A 6.2 kg switch plug hangs on the side of an overhead busway duct, and this piece joins the top of its 272 mm wide back to the duct's upper screw points. Taking the duct's face and mid-height as datum, with x from the plug's middle, the plug's back stands 5 mm in front of the face, the duct's top is 84 mm up and wants 2 mm of clearance, and the 1/4 inch screws sit at x −112 and 118, 97 mm up and 44 mm behind the face; an earthing spring needs two 3 mm rivets through to the plug's back at x −96 and −84, 70 mm up. A second flange below shares the load, so a 200 N stick pull plus 61 N of weight puts 130 N downward on this one, and the pull's leverage adds about 240 N forward; indoor use, 3,000 a year.

The load has to step from the plug's back, over the duct's edge, to screws 49 mm further back. A Z-shaped strip does this with two bends: a foot on the plug's back, a web over the duct and an upright lip at the screws. It is laser-cut and folded from 1.5 mm DC01 steel, spot-welded by its foot to the plug's back, then powder-coated with the earthing spot masked.

It runs 275 mm along the plug, so the web is wide in bending: 130 x 47.5 / (275 x 1.5² / 6) = 60 MPa. At 1 mm it would be 135 MPa, about where this soft steel can start to yield.

The web's underside is 86 mm up, which leaves the 2 mm over the duct. The lip's slots are 11 x 7 mm: close in height, because the screws carry the weight, and with about 2 mm to spare each way along the duct. Their centres lie only 8 mm beyond the bend, so the forward pull has a short lever.

The part in FreeCAD (millimetres):

```python
"""Mounting flange.

x runs from the plug's middle, y back from the face of its cover, z up from mid-height.
The duct's face is at y = 160.
"""

import FreeCAD as App
import Part
from FreeCAD import Vector

T = 1.5                                     # sheet, and its inside bend radius
WIDTH = 280
DEPTH = 155
LIP_GAP = 1
FRONT = T + LIP_GAP                         # the box's front edge
WALL_X = WIDTH / 2 - FRONT
FLANGE_Z, FLANGE_TOP, FLANGE_Y, FLANGE_FOOT = 87.5, 103.5, 204, 60
SLOT_X, SLOT_Z, SLOT = (-112, 118), 97, (11, 7)     # for the duct's 1/4 inch screws
PLAY = 0.2
FINGER_X = -90
GROUND_RIVET = 3
GROUND_PITCH = 12
GROUND_Z = 70


def bend(shape, corners, radius):
    """Round the edges along x that pass through the (y, z) corners."""
    edges = [e for e in shape.Edges
             if any(e.CenterOfMass.distanceToPoint(Vector(0, y, z)) < 0.01 for y, z in corners)]
    return shape.makeFillet(radius, edges)


def slot(x, z, length, width):
    """Cutter for a slot along x, from the flange's back face forward."""
    r = width / 2
    d = length / 2 - r
    y = FLANGE_Y
    a, b = Vector(x - d, y, z - r), Vector(x + d, y, z - r)
    c, e = Vector(x + d, y, z + r), Vector(x - d, y, z + r)
    outline = Part.Wire([
        Part.LineSegment(a, b).toShape(),
        Part.Arc(b, Vector(x + d + r, y, z), c).toShape(),
        Part.LineSegment(c, e).toShape(),
        Part.Arc(e, Vector(x - d - r, y, z), a).toShape(),
    ])
    return Part.Face(outline).extrude(Vector(0, -FLANGE_Y, 0))


section = [
    (DEPTH, FLANGE_FOOT),
    (DEPTH, FLANGE_Z),
    (FLANGE_Y - T, FLANGE_Z),
    (FLANGE_Y - T, FLANGE_TOP),
    (FLANGE_Y, FLANGE_TOP),
    (FLANGE_Y, FLANGE_Z - T),
    (DEPTH + T, FLANGE_Z - T),
    (DEPTH + T, FLANGE_FOOT),
]
outline = Part.makePolygon([Vector(-WALL_X, y, z) for y, z in section + section[:1]])
flange = Part.Face(outline).extrude(Vector(2 * WALL_X, 0, 0))
flange = bend(flange, [(DEPTH + T, FLANGE_Z - T), (FLANGE_Y - T, FLANGE_Z)], T)
flange = bend(flange, [(DEPTH, FLANGE_Z), (FLANGE_Y, FLANGE_Z - T)], 2 * T)

holes = [slot(x, SLOT_Z, *SLOT) for x in SLOT_X]
for x in (FINGER_X - GROUND_PITCH / 2, FINGER_X + GROUND_PITCH / 2):
    holes.append(Part.makeCylinder(GROUND_RIVET / 2 + PLAY, FLANGE_Y,
                                   Vector(x, FLANGE_Y, GROUND_Z), Vector(0, -1, 0)))
flange = flange.cut(holes)

result = flange
Part.show(result)
```
